- Carries oil along a boom's back, between a hose at the foot and a hose at the elbow.
- The back has two straights joined by a 53.5° bend of 550 mm radius. Distances count from the ends of that bend.
- Clamps hold the pipe's axis 40.5 mm above the back: 848 mm before the bend, at its middle, and 920, 1,600 and 2,460 mm after it.
- The foot hose arrives square to the back, 1,038 mm before the bend. The elbow hose carries on in line; the upper straight ends at 2,724 mm.
- A 25 mm pipe runs parallel, 50 mm to one side. Its end nuts, 46 mm across flats, sit 130 mm above the pipes' line at the foot and 2,534 mm after the bend.
- Up to 80 L/min in quick moves; relief at 230 bar.
- Outdoors, with vibration from a hammer.
- 80 a year.

Seamless mild steel hydraulic tube of 16 × 2 mm suits the pressure: 230 bar stresses the wall to 23 × 12/(2 × 2) = 69 MPa. In its 12 mm bore 80 L/min flows at 11.8 m/s, which is fast; the pressure loss is to be measured.

All bends have a 75 mm radius, so one bending tool makes the pipe. At the foot it turns up by 90° to meet the hose. Over the boom's bend it takes two bends of 26.7° with about 245 mm of straight between them, and the middle clamp grips that straight.

The ends are set by spanner room. This pipe's union nuts are 30 mm across flats, and beside the neighbour's 46 mm nuts only 12 mm would be left between them. Both ends therefore run 70 mm past the neighbour's: the foot leg is 200 mm high, and the far end lies 2,604 mm after the bend.

CAD program (CadQuery, mm):

```python
"""Boom tilt pipe.

The origin is the axis of the boom's foot pin; x runs to the elbow pin, y out of the boom's back, and the pipe's axis lies in z = 0.
The ends of the back's bend, from which the brief counts, lie at (1425, 1034) and (1918, 1083).
"""

import math
import cadquery as cq

BOOM_L = 4420
BOOM_FOOT = (0, 0, 110)
BOOM_NOSE = (BOOM_L, 0, 110)
BOOM_BACK = (1720, 570, 550)
TILT_PIPE = (16, 2)
PIPE_BEND = 75
PIPE_BRACKET = (120, 40, 12)
CLAMP_H = 28
CLAMP_SLIT = 1
PIPE_FROM, PIPE_SHORT, PIPE_HOOK = 720, 190, 130  # from the foot; short of the elbow; the leg that faces the hose
PIPE_STAGGER = 70


def polar(length, angle):
    return cq.Vector(length * math.cos(math.radians(angle)), length * math.sin(math.radians(angle)))


def heading(a, b):
    return math.degrees(math.atan2(b[1] - a[1], b[0] - a[0]))


def tangent(a, b):
    """The straight from circle a to circle b: its ends and its direction."""
    angle = heading(a, b) - math.degrees(math.asin((b[2] - a[2]) / math.dist(a[:2], b[:2])))
    return cq.Vector(*a[:2]) + polar(a[2], angle - 90), cq.Vector(*b[:2]) + polar(b[2], angle - 90), angle


def inset(circles, depth):
    return [(x, y, r - depth) for x, y, r in circles]


def crossing(a, angle_a, b, angle_b):
    return a + polar((b - a).cross(polar(1, angle_b)).z / polar(1, angle_a).cross(polar(1, angle_b)).z, angle_a)


def boom_back(half, out=0.0):
    """Start and direction of the lower (0) or upper (1) straight of the boom's back, toward the nose."""
    _, start, angle = tangent(*inset([(BOOM_BACK, BOOM_FOOT), (BOOM_NOSE, BOOM_BACK)][half], -out))
    return start, angle % 360 - 180


BEND_MIDDLE = (boom_back(0)[1] + boom_back(1)[1]) / 2
PIPE_OUT = PIPE_BRACKET[2] + CLAMP_H + CLAMP_SLIT / 2
PIPE_CROWN = cq.Vector(*BOOM_BACK[:2]) + polar(BOOM_BACK[2] + PIPE_OUT, BEND_MIDDLE + 90)


def boom_pipe(longer=0):
    return [
        *[boom_back(0, PIPE_OUT + out)[0] + polar(PIPE_FROM, boom_back(0)[1]) for out in (PIPE_HOOK + longer, 0)],
        *[crossing(PIPE_CROWN, BEND_MIDDLE, *boom_back(half, PIPE_OUT)) for half in (0, 1)],
        tangent(*inset([BOOM_NOSE, BOOM_BACK], -PIPE_OUT))[0] - polar(PIPE_SHORT - longer, boom_back(1)[1]),
    ]


BOOM_TILT_PIPE = boom_pipe(PIPE_STAGGER)


def pipe(points, d, wall, radius=PIPE_BEND):
    path = cq.Workplane("XY").moveTo(points[0].x, points[0].y)
    for before, corner, after in zip(points, points[1:], points[2:]):
        u, v = (corner - before).normalized(), (after - corner).normalized()
        setback = radius * math.tan(u.getAngle(v) / 2)
        start, end = corner - u * setback, corner + v * setback
        path = path.lineTo(start.x, start.y).tangentArcPoint((end.x, end.y), relative=False)
    path = path.lineTo(points[-1].x, points[-1].y)

    return (
        cq.Workplane(cq.Plane(origin=points[0].toTuple(), xDir=(0, 0, 1), normal=(points[1] - points[0]).toTuple()))
        .circle(d / 2)
        .circle(d / 2 - wall)
        .sweep(path)
    )


result = pipe(BOOM_TILT_PIPE, *TILT_PIPE)
```
